In a four-stage servo gear train this gear takes the motor's drive and passes it on. It turns on a fixed pin; heights are from the deck that the pin stands in.

- Pin: 1.4 mm, h5, rising from a tapered boss 3.4 mm across at the deck and 0.5 high. The boss must centre the gear before the pin is pressed in.
- Driven by a 10-tooth pinion, module 0.2, 20°, shift +0.4, at 7.0 mm centres, height 0 to 1.6; ratio 6:1
- Drives a 58-tooth wheel, module 0.2, shift -0.4, on the same axis as that pinion, height 1.6 to 2.8; ratio 4.83:1
- Opposite, 9.2 mm away: a 5.8 mm post up to 1.7, then an 8 mm bearing
- Another gear on the pin starts at 3.2
- 3 mN m in at stall, 2,830 rpm, greased
- Yearly need: 30,000

The ratios give a 60-tooth wheel and a 12-tooth pinion. With a shift of -0.4 the wheel is 12.24 mm across and clears the neighbouring post by 0.18 mm. It is 1 mm thick and stays below the bearing.

The pinion sees 3 x 6 x 0.9 = 16 mN m, or 13.5 N at its teeth. Only 0.3 mm of metal lies between its root and the bore, so the gear is steel, 42CrMo4 at 48 HRC. The pinion rises straight from the wheel, where a hob has no run-out, so both are metal-injection moulded in one piece.

The bore is reamed to 1.41 mm before hardening. A tapered recess, 3.6 mm wide and 0.4 deep, drops over the boss and holds the gear in line while the pin is pressed through. The gear is 2.9 mm long and keeps end float on the pin. Its pinion teeth are chamfered at the top, where the next wheel slides in.

CAD program (FreeCAD, mm):

```python
"""First gear, standing on its wheel. Its underside is at z = 0, which lies 0.2 above the deck; DECK, WHEEL_1_Z and PINION_3_Z are heights above the base of the case."""

import math

import FreeCAD as App
import Part
from FreeCAD import Vector

PLAY = 0.1  # beside each moulded face
LEAD_IN, FINE_LEAD_IN = 0.3, 0.15  # the second where the wall is too thin for the first
PIN_SLIP = 0.01
BOSS_DRAFT = 1
DECK = 16.6


class Teeth:
    def __init__(self, module, count, shift, backlash=0, angle=20):
        self.module = module
        self.count = count
        self.shift = shift
        self.backlash = backlash
        self.angle = angle


SHIFT, DEDENDUM, ROOT_R = 0.4, 1.3, 0.4  # in modules
FAST_BACKLASH = 0.04
WHEEL_1 = Teeth(0.2, 60, -SHIFT, FAST_BACKLASH)
PINION_1 = Teeth(0.2, 12, SHIFT, FAST_BACKLASH / 2)
PIN_D = 1.4
PIN_BORE = PIN_D + PIN_SLIP  # too small to grind, so it is reamed before a vacuum hardening
PIN_BOSS_D, PILOT_DEPTH = 3.4, 0.4  # the boss of the middle pin enters gear 1 so far, and centres it for the pin
END_FLOAT = 0.1  # the gears on each pin have three of these in all
WHEEL_1_Z, WHEEL_1_T = DECK + 2 * END_FLOAT, 1
PINION_3_Z = 19.8
GEAR_1_L = PINION_3_Z - END_FLOAT - WHEEL_1_Z


def tan(degrees):
    return math.tan(math.radians(degrees))


def polar(radius, angle):
    return Vector(radius * math.cos(angle), radius * math.sin(angle), 0)


def tip_d(teeth):
    return teeth.module * (teeth.count + 2 + 2 * teeth.shift)


def root_d(teeth):
    return teeth.module * (teeth.count - 2 * DEDENDUM + 2 * teeth.shift)


def half_tooth(teeth, radius):
    """Half the angle that an involute tooth covers at this radius."""
    pressure, pitch_r = math.radians(teeth.angle), teeth.module * teeth.count / 2
    thickness = teeth.module * (math.pi / 2 + 2 * teeth.shift * math.tan(pressure)) - teeth.backlash
    roll = math.acos(min(1, pitch_r * math.cos(pressure) / radius))
    return thickness / (2 * pitch_r) + math.tan(pressure) - pressure - math.tan(roll) + roll


def gear_outline(teeth):
    """An involute gear with round roots, and a tooth on +X."""
    root, tip, step = root_d(teeth) / 2, tip_d(teeth) / 2, 2 * math.pi / teeth.count
    foot = max(root + ROOT_R * teeth.module, teeth.module * teeth.count / 2 * math.cos(math.radians(teeth.angle)))
    flank = [(r, half_tooth(teeth, r)) for r in (foot, (foot + tip) / 2, tip)]
    arcs = []
    for middle in (k * step for k in range(teeth.count)):
        rising = [polar(r, middle - half) for r, half in flank]
        falling = [polar(r, middle + half) for r, half in reversed(flank)]
        arcs += [rising, (rising[-1], polar(tip, middle), falling[0]), falling, (falling[-1], polar(root, middle + step / 2), polar(foot, middle + step - flank[0][1]))]
    return Part.Face(Part.Wire([Part.Arc(*points).toShape() for points in arcs]))


def post(diameter, root, tip, draft=BOSS_DRAFT):
    """A drafted round boss or core pin, of this diameter at its root."""
    height = abs(tip - root)
    way = Vector(0, 0, 1 if tip > root else -1)
    return Part.makeCone(diameter / 2, diameter / 2 - height * tan(draft), height, Vector(0, 0, root), way)


def lead_in(diameter, z, way, size=LEAD_IN):
    """The chamfer at the mouth of a hole that runs from z along way."""
    return post(diameter + 2 * size, z, z + way * size, 45)


def tip_relief(diameter, z, way, size=LEAD_IN):
    """What a chamfer takes off the end at z of a shaft or pinion that runs from there along way."""
    end, axis = Vector(0, 0, z), Vector(0, 0, way)
    outer = (diameter + size) / 2
    ring = Part.makeCylinder(outer, 1.5 * size, end, axis)
    return ring.cut(Part.makeCone(diameter / 2 - size, outer, 1.5 * size, end, axis))


def compound_gear(wheel, width, pinion, length):
    """Wheel and pinion in one piece, standing on the wheel. The pinion's teeth are chamfered where the next wheel slides into them."""
    gear = gear_outline(wheel).extrude(Vector(0, 0, width))
    gear = gear.fuse(gear_outline(pinion).extrude(Vector(0, 0, length))).removeSplitter()
    gear = gear.cut(tip_relief(tip_d(pinion), length, -1, pinion.module))
    return gear.cut(Part.makeCylinder(PIN_BORE / 2, length))


gear = compound_gear(WHEEL_1, WHEEL_1_T, PINION_1, GEAR_1_L)
gear = gear.cut(post(PIN_BOSS_D + 2 * PLAY, 0, PILOT_DEPTH, draft=15))
gear = gear.cut(lead_in(PIN_BORE, GEAR_1_L, -1, size=FINE_LEAD_IN))

result = gear
Part.show(result)
```
